Please design the grip for the clear blue acrylic doors of a laboratory slide stainer. Each of the three doors has two, and people often use only one hand.

The door is 5 mm thick and has a 6 mm through hole for each grip. Its face leans back 5° from upright. Below the door a fascia juts forward: its top edge is 15 mm below the hole's centre, and its front is 26 mm out from the door's face. Fingers must get under the grip in front of that fascia.

The middle door is the heaviest and opens with about 12 N, taken 30 mm out from the door. The pull may come straight along the grip or square to it. The bench leaves about 100 mm in front of the door.

Gloved hands may carry traces of ethanol or xylene, and the room is at 15 to 40 °C. The grip should match the clear blue doors. Yearly need: 1800.

A plain peg gives one hand something to pull or lift. It is turned from clear blue acrylic rod and polished, so it matches the door and can be cemented to it. Turning and polishing leave stresses in the acrylic, which would make it craze in the cement or under a solvent-wet glove. So the finished peg is annealed before it is cemented, for about 5 hours at 80 °C, and cooled slowly.

The peg stands 42 mm out. The fascia takes up the first 26 mm, which leaves about 16 mm in front of it where fingers can come up from below. The tip is rounded with a 3 mm radius for the hand.

It tapers from 14 mm at the door to 8 mm at the tip, thickest where the bending is greatest. A 12 N pull square to the peg, 30 mm out, gives 360 N mm. At the 14 mm root that is 360 / 269 mm³ = 1.3 MPa.

A pin of 5.8 mm, 5 mm long, fills the door's hole with 0.1 mm all round for cement. Alone it would see 360 / 19 mm³ = 19 MPa, too much for acrylic near solvents. The wide shoulder therefore bears on the door's face and takes the bending.

The model, in OpenSCAD:

```openscad
// Handle.

$fn = 96;

SKIN = 5;
HANDLE_ROOT = 14;
HANDLE_TIP = 8;
HANDLE_NOSE = 3;
HANDLE_PIN = 6;
HANDLE_OUT = 42;

// The nose's arc touches the flat tip and the tapered side.
taper = (HANDLE_ROOT - HANDLE_TIP) / 2 / HANDLE_OUT;
lean = atan(taper);
nose_x = HANDLE_TIP / 2 + HANDLE_NOSE * taper - HANDLE_NOSE / cos(lean);
nose_z = HANDLE_OUT - HANDLE_NOSE;
nose_steps = 24;

nose = [
    for (i = [0 : nose_steps])
        let (a = 90 + (lean - 90) * i / nose_steps)
        [nose_x + HANDLE_NOSE * cos(a), nose_z + HANDLE_NOSE * sin(a)]
];

pin_r = (HANDLE_PIN - 0.2) / 2;  // its pin is cemented into the door

rotate_extrude()
    polygon(concat(
        [[0, HANDLE_OUT]],
        nose,
        [
            [HANDLE_ROOT / 2, 0],
            [pin_r, 0],
            [pin_r, -SKIN],
            [0, -SKIN]
        ]
    ));
```
